Inside a robot's column hangs a small aluminium box with the electronics that read the motors' position sensors. This part closes its open side.

Requirements, from the centre of the opening:
- The box is 160 x 120 mm outside, with 6 mm corner radii and a flat rim 4 mm wide.
- Each corner has a solid post that may be tapped, with room for a thread at x = ±74, y = ±54.
- Paper dust and stray oil must stay out.
- The arm swings and stops hard, but nothing rests on the part.
- A technician must be able to open the box with hand tools.
- Hall temperature is 10 to 40 °C.
- The yearly need is 60.

A flat plate is enough, because the box already gives a flat rim all round. The lid repeats the box's outline, 160 x 120 mm with 6 mm corners, so no edge stands out to catch a cable.

Only the part's own weight and the seal act on it, so 2 mm of 5052 aluminium will do. The narrow rim has no width for a gasket groove. I seal it with a film of liquid gasket, which also fills small gaps between the screws.

Four 4.5 mm holes over the posts take M4 screws, and the technician needs a single key for them. The gasket still holds the flush lid then, so a thin blade has to part the joint, and fresh gasket goes on before the box is closed again. Laser cutting makes outline and holes in one pass without a tool. The plate is then tumbled, which takes off the burrs, and anodised.

CAD program (build123d, mm):

```python
"""Converter lid."""

from build123d import *

CLEARANCE = {3: 3.4, 4: 4.5, 5: 5.5, 6: 6.6, 8: 9, 10: 11, 12: 13.5, 16: 17.5, 24: 25}
EDGE_BREAK = 0.4  # on cut edges that a hand meets
CONVERTER = (160, 120, 36)


def grid_of(xs, ys, z=0):
    return [Pos(x, y, z) for x in xs for y in ys]


def both(span):
    return -span / 2, span / 2


def outline(points, r=0):
    face = Face(Wire.make_polygon([(*p, 0) for p in points]))
    face = face if face.normal_at().Z > 0 else Face(Wire.make_polygon([(*p, 0) for p in reversed(points)]))
    return face.fillet_2d(r, face.vertices()) if r else face


def oblong(x0, x1, y0, y1, r=0):
    return outline([(x0, y0), (x1, y0), (x1, y1), (x0, y1)], r)


def prism(face, z0, z1):
    return Solid.extrude(Pos(0, 0, z0) * face, (0, 0, z1 - z0))


def drilled(table):
    """The cutters of a table of (hole, places)."""
    return [place * hole.tool() for hole, places in table for place in places]


def folded(web, flanges, t):
    """Web, bends and legs of a sheet that is bent with an inner radius of one thickness."""
    solids = [prism(web, 0, t)]
    for f in flanges:
        hinge = Axis((0, 0, 2 * t if f.up else -t), (1 if f.up else -1, 0, 0))
        bend = Solid.revolve(Plane.XZ * oblong(*both(f.width), 0, t), 90, hinge)
        solids += [f.frame * bend, f.frame * prism(f.leg, 0, t).rotate(hinge, 90)]
    return solids


def pierced(face, *holes):
    """The face less round holes, given as (diameter, points)."""
    return face.cut(*[Pos(*p) * Face(Wire.make_circle(d / 2)) for d, points in holes for p in points]).faces()[0]


def flat_of(places):
    return [(p.position.X, p.position.Y) for p in places]


def rims(plate, levels):
    """The outer edges of a flat plate's faces at these heights."""
    return [edge for z in levels for face in plate.faces().filter_by(Axis.Z) if abs(face.center().Z - z) < EDGE_BREAK for edge in face.outer_wire().edges()]


CONVERTER_SCREWS = grid_of(both(CONVERTER[0] - 12), both(CONVERTER[1] - 12))
LID_T = 2
CONVERTER_LID = pierced(oblong(*both(CONVERTER[0]), *both(CONVERTER[1]), 6), (CLEARANCE[4], flat_of(CONVERTER_SCREWS)))
face = CONVERTER_LID
t = LID_T
holes = ()
flanges = ()
broken = ()

with BuildPart() as plate:
    add(folded(face, flanges, t))
    if broken:
        chamfer(rims(plate, broken), EDGE_BREAK)
    if holes:
        add(drilled(holes), mode=Mode.SUBTRACT)

result = plate.part
```
